A levelling link keeps the elbow of a lifting arm upright. You have its middle; the two end eyes exist. Their pins are 1,350 mm apart, and each eye's threaded shank ends 130 mm from its pin, pointing inward. The shank at the arm's root is M30 × 2 and the one at the elbow M30 × 1.5, both right-handed. Each carries a lock nut, up to 15 mm high, and nothing else may come nearer than 80 mm to a pin.

The link carries 43 kN, and we want it safe in either direction. It runs inside a box arm, through slots 52 mm wide. The box's walls begin 100 mm out from the arm's pivot, which lies 120 mm below the link's root pin, and the arm swings 32° up and down from level. The fitter sets the elbow by turning your part with a plain bar, in steps finer than a millimetre. Forty a year.

Push as well as pull means a tube, not a rod. I saw it from thick S355 tube, 42 mm outside with a 7 mm wall; the 28 mm bore is close to the core size of both threads, so the ends are tapped with little boring.

Over 1,350 mm between pins it buckles at π² × 210,000 × 122,600 / 1,350² = 139 kN, more than three times the load. The weakest section, at the cross hole for the bar, keeps about 657 mm², so the pull gives 65 MPa. It passes the 52 mm slots with 5 mm on each side.

The length is 1,174 mm, so each end stands 88 mm from its pin and holds 42 mm of shank. The threads are 55 mm deep, 13 mm more than the shanks fill, but the 80 mm limit lets each end move only 8 mm nearer its pin.

One turn moves the eyes by the difference in pitch, 0.5 mm. It also moves the tube 2 mm along the coarse shank and 1.5 mm along the fine one, so those 8 mm allow four turns one way and five the other, which would set the link 2 mm shorter or 2.5 mm longer. An 8 mm cross hole, 66 mm from the M30 × 2 end and beyond the thread, takes the bar. With the arm level it lies 54 mm inside the box; on the lower stop it comes 9.6 mm out of it, so the link is set there. Each turn that lengthens the link takes the hole 2 mm back toward the box, and half the bar's width takes 4 mm, so the bar meets the box after 2.8 turns: the link can be set 2 mm shorter, but only 1.4 mm longer.

The model, in build123d:

```python
"""Link tube. z = 0 is its M30 x 2 end, 88 mm from that eye's pin."""

from functools import cache
from build123d import *

ARM = 1350
LINK_TUBE = (42, 7)
LINK_SET = 88
LINK_THREAD = (30, 55)
TOMMY_HOLE = (8, 66)
LINK_LONG = ARM - 2 * LINK_SET
UP = (0, 0, 1)
DOWN = (0, 0, -1)
AHEAD = (1, 0, 0)
BACK = (-1, 0, 0)
HIGH = (Align.CENTER, Align.CENTER, Align.MAX)


def at(x, y, z, way=UP, across=None):
    """A place whose z axis points that way."""
    return Plane((x, y, z), x_dir=across or (UP if way in (AHEAD, BACK) else AHEAD), z_dir=way).location


def bore(places, d, depth):
    """Flat-ended holes into the part that is being built, against each place's z axis."""
    with Locations(*places):
        Cylinder(d / 2, depth, align=HIGH, mode=Mode.SUBTRACT)


def tube(d, wall, long):
    with BuildPart() as part:
        with BuildSketch():
            Circle(d / 2)
            Circle(d / 2 - wall, mode=Mode.SUBTRACT)
        extrude(amount=long)
    return part.part


@cache
def make_link_tube():
    with BuildPart() as part:
        add(tube(*LINK_TUBE, LINK_LONG))
        bore([at(0, 0, 0, DOWN), at(0, 0, LINK_LONG)], *LINK_THREAD)
        bore([at(-LINK_TUBE[0] / 2, 0, TOMMY_HOLE[1], BACK)], TOMMY_HOLE[0], LINK_TUBE[0])
    return part.part


result = make_link_tube()
```
